- Closes one end of a vertical slide, carries its cover and backs a rubber end buffer.
- Datum: channel floor and centre line.
- Channel: 83 clear between its inner ribs. M4 screws come through the floor at x = ±33, 7 in from the channel's end.
- Cover: flat underside at height 40, 64 wide; skirts 77 apart inside hang to height 34. Its M4 screws are at x = ±14, 7 from the end.
- Buffer: M4 stud at x = 0, height 29.
- At the lower end a belt-tension screw, 7 across flats, lies at x = 15, height 11, along the slide. A socket must reach it from outside.
- Keep within 14 of the channel's end.
- Load: 450 N outward on the buffer.
- Both ends use the same part: 600 a year.

The buffer decides the thickness. It pushes 29 above the floor, so the block tries to tip about its outer lower edge, 7 from the floor screws. At 450 N each screw pulls 450 x 29/7/2 = 930 N, well inside what an M4 carries. The threads are 12 deep. The block is 12 thick, with 7 outside the screws and 5 inside, because the outer side gives the lever.

I mill it from 6061 and paint it black. It is 82 wide, 0.5 clear of each rib, and 40 high to meet the cover. The upper corners are cut off at 45° by 11, which clears the skirts.

A 12 mm hole at x = 15 lets a socket through to the belt screw, so the belt can be tensioned with the block in place. At the other end the same hole is simply unused.

The part in FreeCAD (millimetres):

```python
"""Z end block. Backs a buffer. Drawn from its screws, as it lies at the lower end."""

import FreeCAD as App
import Part
from FreeCAD import Vector

UP = Vector(0, 0, 1)
DOWN = Vector(0, 0, -1)
FRONT = Vector(0, -1, 0)
BACK = Vector(0, 1, 0)
SIDES = (-1, 1)
PITCH = {3: 0.5, 4: 0.7, 5: 0.8, 6: 1, 8: 1.25}
BOSS_U = 41.5
BUFFER_W = 29
BELT_U = 15
BELT_MID = 11
Z_COVER_TOP = 43
Z_COVER_T = 3
Z_COVER_SCREW_U = 14
Z_BLOCK_T = 12
Z_BLOCK_EDGE = 7
Z_BLOCK_SCREW_US = (-33, 33)


def on(z, spots):
    return [Vector(x, y, z) for x, y in spots]


def drill(shape, points, normal, d, depth):
    """Cuts a hole at each point, into the face with this outward normal."""
    return shape.cut([Part.makeCylinder(d / 2, depth, p, normal * -1) for p in points])


def tap(shape, points, normal, d, depth, blind=True):
    """A blind thread is drilled three pitches deeper."""
    shape = drill(shape, points, normal, d, depth)
    if blind:
        shape = drill(shape, points, normal, d - PITCH[d], depth + 3 * PITCH[d])
    return shape


def both_sides(half):
    """A whole outline from its right half."""
    return [*half, *((-x, y) for x, y in reversed(half) if x)]


def along_y(section, y0, y1):
    """Extrudes a section drawn in x and z."""
    points = [Vector(x, y0, z) for x, z in section]
    return Part.Face(Part.makePolygon(points + points[:1])).extrude(BACK * (y1 - y0))


half, top = BOSS_U - 0.5, Z_COVER_TOP - Z_COVER_T
section = both_sides([(half, 0), (half, top - 11), (half - 11, top)])
end = along_y(section, -Z_BLOCK_EDGE, Z_BLOCK_T - Z_BLOCK_EDGE)
end = tap(end, on(0, [(u, 0) for u in Z_BLOCK_SCREW_US]), DOWN, 4, 12)
end = tap(end, on(top, [(k * Z_COVER_SCREW_U, 0) for k in SIDES]), UP, 4, 10)
end = drill(end, [Vector(BELT_U, -Z_BLOCK_EDGE, BELT_MID)], FRONT, 12, Z_BLOCK_T)  # a socket reaches the jack screw
end = tap(end, [Vector(0, -Z_BLOCK_EDGE, BUFFER_W)], FRONT, 4, Z_BLOCK_T, blind=False)

result = end
Part.show(result)
```
